- Seals the joint between a plastic spray tank's flat underside and the bowl screwed beneath it.
- Measured from the outlet's axis: the tank's hole is 25 mm across, and the bowl's bore is 34 mm.
- The bowl has a round recess of 50.2 mm for the seal. With the screws tight, 2 mm of height remains between recess and tank.
- A filter disc is sprung into a 38 mm recess of the bowl, just under the seal, and mustn't come out.
- Only two screws, 36 mm either side of the axis, close the joint; the bowl's flange is 4 mm plastic.
- Pressure: 0.03 bar of liquid. Water and crop chemicals.
- 8,000 a year.

With only two screws and a plastic flange, the seal must close on little force; solid rubber squeezed as far would bow the flange between them. At 0.03 bar, closed-cell EPDM foam is enough, and it also follows the uneven wall of a plastic tank.

The ring is 3 mm thick and is squeezed by a third, to the 2 mm that the joint leaves. Its outside of 50 mm fits the recess with 0.1 mm all round, which centres it during assembly. The bore is 35 mm: just clear of the bowl's 34 mm passage, yet smaller than the filter's 38 mm recess, so it keeps the filter from rising out. The ring is 7.5 mm wide, and its outer 6 mm seal against the bowl.

A flat ring is cut from sheet on a steel-rule die, with no mould to pay for.

CAD program (OpenSCAD, mm):

```openscad
// Outlet gasket.

$fn = 96;

eps = 0.01;

OUTLET_GASKET = [35, 50, 3];

module ring(bore, d, thick) {
    difference() {
        cylinder(d = d, h = thick);
        translate([0, 0, -eps])
            cylinder(d = bore, h = thick + 2 * eps);
    }
}

ring(OUTLET_GASKET[0], OUTLET_GASKET[1], OUTLET_GASKET[2]);
```
